A fan filter unit sits on top of its filter, with a soft gasket between. This part runs along one long side, gives that gasket its upper face and keeps the filter central.

Datum: the unit's centreline for x, the underside of the housing's lip for z, in mm.
- Housing lip: flat from x 263.5 to 281.6, 1175 long.
- Unit's footprint: 575 wide within 1, so this part's outer face is at x 287.5.
- Filter frame: side at x 285, top at z −4.2. It needs 0.5 to 2 of play at the side.
- Gasket: x 272 to 284, 5 thick when free, squeezed by 1.7. It pushes up with 84 N per metre.
- End panels: their gasket faces lie at z −0.9 and reach out to x 263.2. This face must be level with them, and the joint airtight.

The outside is wiped with alcohol. 4,000 a year.

An angle does both jobs: a flat leg for the gasket and a skirt for the filter. It is laser cut from 0.91 mm 304 and folded once. That thickness puts its underside level with the end panels' faces, and the stainless needs no coating against alcohol.

- The flat leg starts at x 266.5 and is spot welded under the housing's lip. The gasket lies wholly on its flat part.
- Starting there leaves a 3.3 mm strip beside the end panels' faces. A bead of sealant fills it flush and shuts the welded lap, which would leak between the spots.
- The skirt's outer face makes the 575 mm footprint. Its inner face is at x 286.6, so the frame has 1.6 mm of play.
- The skirt hangs 16 mm below the lip. The frame's top is 4.2 mm down, so the skirt overlaps it by about 12 mm and guides the housing as it is lowered on.

CAD program (build123d, mm):

```python
"""Side seat. The gasket's seat, and the skirt that gives the FFU footprint of 1175 x 575.

Here z is measured up from the housing's top: the underside of its lip, the brief's zero, lies at z = -157."""

from build123d import *

SHEET, BEND_R = 0.91, 1
LENGTH, WIDTH = 1175, 575
BODY_W, DEPTH, SKIRT = 567, 157, 16
SEAT_LAP = 17


def band(points, t, radius):
    """The section of a sheet whose middle follows the points."""
    with BuildSketch() as section:
        with BuildLine():
            FilletPolyline(*points, radius=radius)
        trace(line_width=t)
    return section.sketch


def folded(plane, points, length, t=SHEET, r=BEND_R):
    """A strip folded along the points, half its length to each side of the plane."""
    with BuildPart() as strip:
        with BuildSketch(plane):
            add(band(points, t, r + t / 2))
        extrude(amount=length / 2, both=True)
    return strip.part


x, z = (WIDTH - SHEET) / 2, -DEPTH - SHEET / 2
with BuildPart() as seat:
    add(folded(Plane.XZ, [(BODY_W / 2 - SEAT_LAP, z), (x, z), (x, -DEPTH - SKIRT)], LENGTH))

result = seat.part
```
